The shoulder of an outdoor robot arm needs a housing that holds gear and motor and carries the upper arm, turning in a round recess 135 mm across between two cheeks 172 mm apart. From the joint's axis and the mid-plane between the cheeks, a bearing carrier and a rear cap with 110 mm spigots land 70 mm to either side, each on six M4 screws on 120 mm, the cap also on two 4 mm dowels, as it takes the blow of the joint's end stops; the motor's 110 mm flange seats 6 mm to the carrier's side on sixteen M5 on 100 mm, with a 91 mm body behind it; and the arm's collar, bored 68 mm, meets it 77 mm out on a 74 mm pilot with eight M6 on 86 mm, behind a 9 mm wide rubber band that grips a 100 mm seat. Peak moment is 400 N m, one 7 mm cable and three 4 mm lines must pass from the motor's space into the arm, and the yearly need is 60.

A drum with a hollow neck at right angles would leave most of a billet as chips, so it is sand-cast in A356 on a core, then bored from both ends. The drum is 131 mm across at the parting and falls by 1.2° of draft to 128 mm at its ends, which clears the recess.

Both bores are 110 mm. Between them a 12 mm web, bored 92 mm for the motor's body, gives the M5 screws full threads. The neck is 104 mm across with a 68 mm hollow that matches the collar. Its weakest section is the band's seat, 100 mm outside and 74 mm inside, less the eight M6 holes: 400,000 N mm over about 65,000 mm³ is 6 MPa, so the casting is stiff rather than highly stressed.

The hollow stops 8 mm short of the gear's bore, and a 22 mm window behind the web lets the lines through. A 2.5 mm blend rounds the corner between neck and drum.

The part in build123d (millimetres):

```python
"""Shoulder barrel. Z is the joint's axis, from 0 at the inner face of the cheek on the bearing carrier's side; the mid-plane is at 86. X runs out along the neck."""

import math
from collections import namedtuple
from functools import cache
from build123d import *

Size = namedtuple("Size", "outside bore ring roller roller_z seal screw circle web flange_screw flange_circle flange_count pin far stub_bore stub_flange stub_circle stop_r stop_span stop stop_depth")
LARGE = Size(131, 110, 16, (70, 100, 13), 7, (78, 90, 5), 4, 120, 12, 6, 58, 8, 12, (60, 78, 10), 48, 82, 72, 48.5, 156, 12, 8.5)
RING_SCREWS = 6
SHOULDER_GAP = 172
BARREL_DRAFT = 1.2
NECK_BLEND = 2.5
CAP_DOWEL = 4
Drive = namedtuple("Drive", "size spline spline_w spline_circle spline_screw spline_count cup cup_l boss boss_t boss_bore boss_circle boss_screw boss_count wave_w stator rotor stack winding winding_gap mount_circle mount_screw mount_start flange_start pilot")
D32 = Drive(LARGE, 110, 20, 100, 5, 16, 83, 44, 54, 6, 24, 40, 8, 8, 14, 85, 52, 28, 4, 2.5, 100, 5, 0, 22.5, 22)
ADAPTER_T = 3
PLATE_T = 8
CUP_WALL = 3
CUP_FLANGE = 4
CUP_FLOOR = 9
MOUNT_SCREWS = 8
BRAKE_T = 11
ENCODER_T = 2
STANDOFF_L = 6
ARM_FROM = 77
BAND_W = 9
BAND_SEAT = 100
ARM_NECK = 104
ARM_PILOT = 74
ARM_CIRCLE = 86
ARM_HOLLOW = 68
ARM_SCREWS = 8
METRIC = {3: (0.5, 3.4, 6.5, 5.5), 4: (0.7, 4.5, 8, 7), 5: (0.8, 5.5, 9.5, 8.5), 6: (1, 6.6, 11, 10), 8: (1.25, 9, 14.5, 13),
          10: (1.5, 11, 17.5, 16), 12: (1, 12.5, 20, 18), 16: (1.5, 16.5, 26, 24)}  # the last two are fine threads
UP = (0, 0, 1)
DOWN = (0, 0, -1)
FRONT = (1, 0, 0)
FAR = (0, 1, 0)
STANDING, HANGING = (Align.CENTER, Align.CENTER, Align.MIN), (Align.CENTER, Align.CENTER, Align.MAX)


def spot(x, y, z, out=UP):
    return Plane((x, y, z), z_dir=out).location


def polar(radius, angle):
    return radius * math.cos(math.radians(angle)), radius * math.sin(math.radians(angle))


def bolt_circle(circle, count, z, out=UP, start=0):
    return [spot(*polar(circle / 2, start + 360 * k / count), z, out) for k in range(count)]


Hole = namedtuple("Hole", "spot d depth kind")
HOLES = []  # the hole table that the programs are written from


def drill(spots, d, depth, kind="drill"):
    HOLES.extend(Hole(s, d, depth, kind) for s in spots)
    with Locations(*spots):
        Cylinder(d / 2, depth, align=HANGING, mode=Mode.SUBTRACT)


def ream(spots, d, depth, blind=False):
    drill(spots, d, depth, "ream")
    if blind:
        drill(spots, d - 0.2, depth + 1, "pilot")


def tap(spots, m, depth, blind=True):
    drill(spots, m, depth, "tap")
    if blind:
        drill(spots, m - METRIC[m][0], depth + 2.5 * METRIC[m][0], "pilot")


def boss(spots, d, height, mode=Mode.ADD):
    with Locations(*spots):
        Cylinder(d / 2, height, align=STANDING, mode=mode)


def turn(points, edge=0.5, mode=Mode.ADD):
    """Revolves an outline of (diameter, z) about Z; its square outside corners get a lead-in chamfer."""
    corners = [Vector(d / 2, z) for d, z in points]
    sense = sum(a.cross(b).Z for a, b in zip(corners, corners[1:] + corners[:1]))
    outline = []
    for before, here, after in zip(corners[-1:] + corners, corners, corners[1:] + corners[:1]):
        a, b = here - before, after - here
        square = a.normalized().cross(b.normalized()).Z * math.copysign(1, sense) > 0.95
        cut = edge if square and here.X > 0 and min(a.length, b.length) > 2.5 * edge else 0
        outline += [here - a.normalized() * cut, here + b.normalized() * cut] if cut else [here]
    with BuildSketch(Plane.XZ) as section:
        Polygon(*(outline if sense > 0 else outline[::-1]), align=None)
    revolve(section.sketch, Axis.Z, mode=mode)


def ring(inside, outside, z0, z1, edge=0, mode=Mode.ADD):
    turn([(inside, z0), (outside, z0), (outside, z1), (inside, z1)], edge, mode)


def stations(drive):
    """Along the axis: flexspline's boss, motor's front plate, motor cup's floor, brake and board."""
    boss_z = drive.size.roller_z + drive.size.roller[2] + ADAPTER_T
    plate_z = boss_z + drive.cup_l + 1
    floor_z = plate_z + PLATE_T + drive.winding_gap + drive.stack + 2 * drive.winding + 1
    brake_z = floor_z + CUP_FLOOR
    return boss_z, plate_z, floor_z, brake_z, brake_z + BRAKE_T + ENCODER_T + STANDOFF_L


def web_z(drive):
    return stations(drive)[1] + PLATE_T + CUP_FLANGE


def ring_screws(size, z, out=DOWN):
    return bolt_circle(size.circle, RING_SCREWS, z, out, 30)


def cap_dowels(size, z):
    """They pass the stop's blow from a large rear cap to its barrel."""
    return bolt_circle(size.circle, 2, z) if size is LARGE else []


def mount_screws(drive, z):
    return spline_screws(drive, z) if drive is D32 else bolt_circle(drive.mount_circle, MOUNT_SCREWS, z, DOWN, drive.mount_start)


def spline_screws(drive, z):
    return bolt_circle(drive.spline_circle, drive.spline_count, z, DOWN)


def barrel_skin(size, gap, stock=0):
    """The drum as cast, parted at its middle."""
    reach = gap / 2 - size.ring + stock
    end = size.outside - 2 * reach * math.tan(math.radians(BARREL_DRAFT))
    turn([(0, gap / 2 - reach), (end, gap / 2 - reach), (size.outside, gap / 2), (end, gap / 2 + reach), (0, gap / 2 + reach)], 0)


def blend_neck():
    """Rounds the corner that the neck has just made with the drum."""
    fillet([e for e in edges(Select.NEW) if e.center().X > 10], NECK_BLEND)


def barrel_bore(drive, gap):
    """Seats for gear, motor and end rings, with the web between gear and motor."""
    size, web = drive.size, web_z(drive)
    waist, a, b = drive.stator + 2 * CUP_WALL + 1, size.ring, gap - size.ring
    turn([(0, a), (size.bore + 1, a), (size.bore, a + 0.5), (size.bore, web), (waist, web), (waist, web + size.web), (size.bore, web + size.web),
          (size.bore, b - 0.5), (size.bore + 1, b), (0, b)], 0, Mode.SUBTRACT)
    tap(ring_screws(size, a) + ring_screws(size, b, UP), size.screw, 3 * size.screw)
    tap(mount_screws(drive, web), drive.mount_screw, size.web, False)
    if size is LARGE:
        ream(cap_dowels(size, b), CAP_DOWEL, 9, True)


def neck_core(drive, gap, hollow, lift, length):
    """The neck's hollow, which follows the drum's wall, and the cable window into the motor's room."""
    with BuildPart() as core:
        boss([spot(0, -lift, gap / 2, FRONT)], hollow, length)
        ring(0, drive.size.bore + 16, 0, gap, mode=Mode.SUBTRACT)
        boss([spot(30, -lift, window_z(drive), FRONT)], 22, 36)
    return core.part


def window_z(drive):
    return web_z(drive) + drive.size.web + 12


def neck_face(gap, lift, length):
    return Plane((length, -lift, gap / 2), x_dir=FAR, z_dir=FRONT).location


def shoulder_neck(length):
    root = neck_face(SHOULDER_GAP, 0, 0)
    boss([neck_face(SHOULDER_GAP, 0, ARM_FROM - BAND_W)], BAND_SEAT, length - ARM_FROM + BAND_W)
    boss([root], ARM_NECK, ARM_FROM - BAND_W)


@cache
def make_shoulder_barrel():
    face = neck_face(SHOULDER_GAP, 0, ARM_FROM)
    with BuildPart() as barrel:
        barrel_skin(LARGE, SHOULDER_GAP)
        shoulder_neck(ARM_FROM)
        blend_neck()
        barrel_bore(D32, SHOULDER_GAP)
        add(neck_core(D32, SHOULDER_GAP, ARM_HOLLOW, 0, ARM_FROM), mode=Mode.SUBTRACT)
        drill([face], ARM_PILOT, 3)
        tap([face * s for s in bolt_circle(ARM_CIRCLE, ARM_SCREWS, 0)], 6, 12)
    return barrel.part


result = make_shoulder_barrel()
```
